A slider in a locking tool runs along a rod inside a channel-shaped handle, and locks on it anywhere. Design the rod. Distances are rearward from the rear face of the front anchor plate.

- Front anchor: 3 mm plate with a 5.2 mm hole.
- Rear support: 3 mm plate with an 8.2 mm hole, front face at 105.5 mm.
- Running on the rod: a slider with an 8.2 mm bore, and six locking plates with 8.03 mm holes that need a close, hard surface.
- The plates can grip anywhere from 16 to 73 mm and push the rod rearward with 6.5 kN.
- That thrust goes to the support's front face through a horseshoe washer 2 mm thick, 10.8 mm across, with a 5.6 mm slot.
- The handle is closed in front, so the rod goes in last, from the rear, through support, slider and plates.
- Oil and grinding dust; 100,000 a year.

Since the rod passes through the support and the plates, nothing on it may exceed 8 mm. That suits hardened shaft steel bought ground to size: only the ends and a groove are turned, and the gripping surface is never touched.

In front, a 5 mm spigot enters the anchor. The shoulder behind it stops 0.3 mm short of the plate, so the rod isn't trapped between its two supports by small errors in their spacing.

At the rear, a groove 5.5 mm in diameter and 2.1 mm wide takes the washer against the support. The thrust ends at the groove's front wall, so the thin root behind it isn't loaded. The washer covers about 18 mm² of that wall: 6500 / 18 = 360 MPa. The full section sees 6500 / 50 = 130 MPa.

The tail runs 1 mm past the support, so the whole plate thickness guides it. Chamfers of 0.5 mm at the spigot's tip and the shoulder lead the rod through the close plate holes; a like one takes the sharp edge off the tail.

The model, in FreeCAD:

```python
"""Guide rod, its axis along x, rearward. The front anchor's rear face, the brief's datum, is at x = 52."""

import FreeCAD as App
import Part
from FreeCAD import Vector

plate_t = 3
anchor_x = 49
support_x = 157.5
rod_d = 8
rod_end_play = 0.3
spigot_d = 5
rod_chamfer = 0.5
groove_d = 5.5
washer_t = 2
washer_play = 0.1
rod_start, rod_shoulder, rod_end = anchor_x - 1, anchor_x + plate_t + rod_end_play, support_x + plate_t + 1
groove_x = (support_x - washer_t, support_x + washer_play)


def cylinder_x(d, x0, x1):
    return Part.makeCylinder(d / 2, x1 - x0, Vector(x0, 0, 0), Vector(1, 0, 0))


def circles(shape):
    return [e for e in shape.Edges if isinstance(e.Curve, Part.Circle)]


spigot = cylinder_x(spigot_d, rod_start, rod_shoulder)
front_edge = min(circles(spigot), key=lambda e: e.Curve.Center.x)
spigot = spigot.makeChamfer(rod_chamfer, [front_edge])

rod = cylinder_x(rod_d, rod_shoulder, rod_end)
rod = rod.makeChamfer(rod_chamfer, circles(rod))

groove = cylinder_x(2 * rod_d, *groove_x).cut(cylinder_x(groove_d, *groove_x))

result = rod.fuse(spigot).cut(groove).removeSplitter()
Part.show(result)
```
